- Carries and insulates one stator coil of a motor, and sets the angle between steel pole faces.
- Needed: 600,000 a year, two per motor, one turned over about the lead exit's radius.
- Datum: axis and outer steel face, z toward the motor's middle, x toward the lead exit.
- Outer face: two Ø3.2 holes at radius 18.3, −67.5° and 112.5°. Angle to hold within 1°.
- Inner face at z 9.25, varying with the stack: two 1 mm plates with one notch for both bobbins, 14 wide from x 19.4.
- Claws from both faces fill Ø27.5, plus 0.5 mm root bends at either.
- Winding: 11,000 turns of 0.05 mm copper, to Ø42, 220 V, 120 °C. At least 2.5 mm creepage to steel.
- Can bore Ø48, floor corner curving from radius 22.5. Two leads, 3.6 apart, leave through a guard at radius 22.9.
- Floor windows reach radius 20.6; no finger may touch the winding.

The bobbin has to insulate, locate and absorb tolerance in one piece. Glass-filled, flame-retardant PBT stays stiff at the winding's temperature, and moulding with two side slides frees the room between the flanges.

- **Winding room:** 6.1 × 6.9 = 42 mm², for 11,000 × π/4 × 0.05² = 21.6 mm² of copper.
- **Flanges:** radius 22.8 and 1 mm thick at the rim. Creepage is 1.8 + 1.0 = 2.8 mm, and the outer flange covers the floor's windows.
- **Bore:** Ø27.6 at its narrow end, just clear of the claws, with 0.5 chamfers for their root bends.
- **Angle:** two Ø3.1 pegs allow 0.05 / 18.3, or 0.16°, each way. A 6.9 mm block beside the lead line fills half the plates' notch; the turned-over bobbin fills the rest, so one mould serves both.
- **Height:** 9.0 mm, plus three pips, moulded Ø0.8 × 0.5, that crush and take up the stack's variation. Pips only 0.25 high would just fill the nominal gap and leave the bobbin loose in a taller one; these reach across up to 0.5. In the nominal gap they crush to about Ø1.13: at equal volume, 0.8² × 0.5 / 0.25 = 1.28, or 1.13².
- **Leads:** a 6.4 mm notch in the inner flange lets them pass the guard.

The model, in build123d:

```python
"""Bobbin."""

from math import radians, tan
from build123d import *

SHEET = 1.0
BEND_R = 0.5
SLOPE, MOULD_FILLET = tan(radians(0.6)), 0.4  # draft and inside corners of the mouldings
END_PLAY = 0.2
RUN_PLAY = 0.1
PEG_ANGLE, PEG_R, PEG_HOLE_D = 15, 18.3, 3.2
CLAWS = 6
POLE_PITCH = 180 / CLAWS
LEAD_ANGLE = PEG_ANGLE + 2.25 * POLE_PITCH
BOBBIN_H, BOBBIN_WALL, BOBBIN_BORE_R, PEG_H = 9.0, 1.0, 13.8, 0.5
FLANGE_R = 22.8
COIL_BORE_R = 14.9
PIP_R, PIP_D, PIP_H = 15.3, 0.8, 0.5  # as moulded: the pips crush, and take up the stack's tolerance
TAIL_D = 0.5
BLOCK_X, BLOCK_L, BLOCK_W = 19.7, 1.5, 7.0  # key between the bobbins and the middle plates
BELL_D = 2.8
LEAD_Y = 1.8
PEG_D = PEG_HOLE_D - RUN_PLAY
UP = (Align.CENTER, Align.CENTER, Align.MIN)
OUT_UP = (Align.MIN, Align.CENTER, Align.MIN)


def round_about(angles, r=0, z=0):
    return Locations(*[Rot(0, 0, a) * Pos(r, 0, z) for a in angles])


def winding_room(outer):
    """The ring between the bobbin's drafted flanges, out to this radius."""
    inner = COIL_BORE_R
    inside, outside = (BOBBIN_WALL + (FLANGE_R - r) * SLOPE for r in (inner, outer))
    with BuildPart() as ring:
        with BuildSketch(Plane.XZ) as section:
            Polygon((inner, inside), (outer, outside), (outer, BOBBIN_H - outside), (inner, BOBBIN_H - inside), align=None)
            fillet(section.vertices().group_by(Axis.X)[0], MOULD_FILLET)
        revolve(axis=Axis.Z)
    return ring.part


pip_d = PIP_D
pip_h = PIP_H

with BuildPart() as bobbin:
    Cylinder(FLANGE_R, BOBBIN_H, align=UP)
    chamfer(bobbin.edges().sort_by(Axis.Z)[0], END_PLAY)  # clears the can's corner
    Cone(BOBBIN_BORE_R + BOBBIN_H * SLOPE, BOBBIN_BORE_R, BOBBIN_H, align=UP, mode=Mode.SUBTRACT)
    chamfer(bobbin.edges().filter_by(GeomType.CIRCLE).sort_by(SortBy.RADIUS)[:2], BEND_R)
    add(winding_room(FLANGE_R), mode=Mode.SUBTRACT)
    with PolarLocations(PEG_R, 2, PEG_ANGLE - LEAD_ANGLE):
        Cylinder(PEG_D / 2, 2 * PEG_H)
    with round_about(range(0, 360, 120), PIP_R, BOBBIN_H):
        Cylinder(pip_d / 2, pip_h, align=UP)
    # The two bobbins' blocks fill the middle plates' notches side by side, and key them
    with Locations((BLOCK_X, BLOCK_W / 2, BOBBIN_H)):
        Box(BLOCK_L, BLOCK_W - RUN_PLAY, 2 * SHEET - RUN_PLAY, align=OUT_UP)
    with Locations((BLOCK_X + BLOCK_L, 0, BOBBIN_H / 2)):  # notch in which the leads lie while the coil goes down past the guard
        Box(BLOCK_W, 2 * LEAD_Y + BELL_D, BOBBIN_H, align=OUT_UP, mode=Mode.SUBTRACT)
    with Locations((COIL_BORE_R, 0, BOBBIN_H - BOBBIN_WALL)):  # groove that keeps the inner end off the outer layers
        Box(FLANGE_R - COIL_BORE_R, 2 * TAIL_D, TAIL_D, align=(Align.MIN, Align.CENTER, Align.CENTER), mode=Mode.SUBTRACT)

result = bobbin.part
```
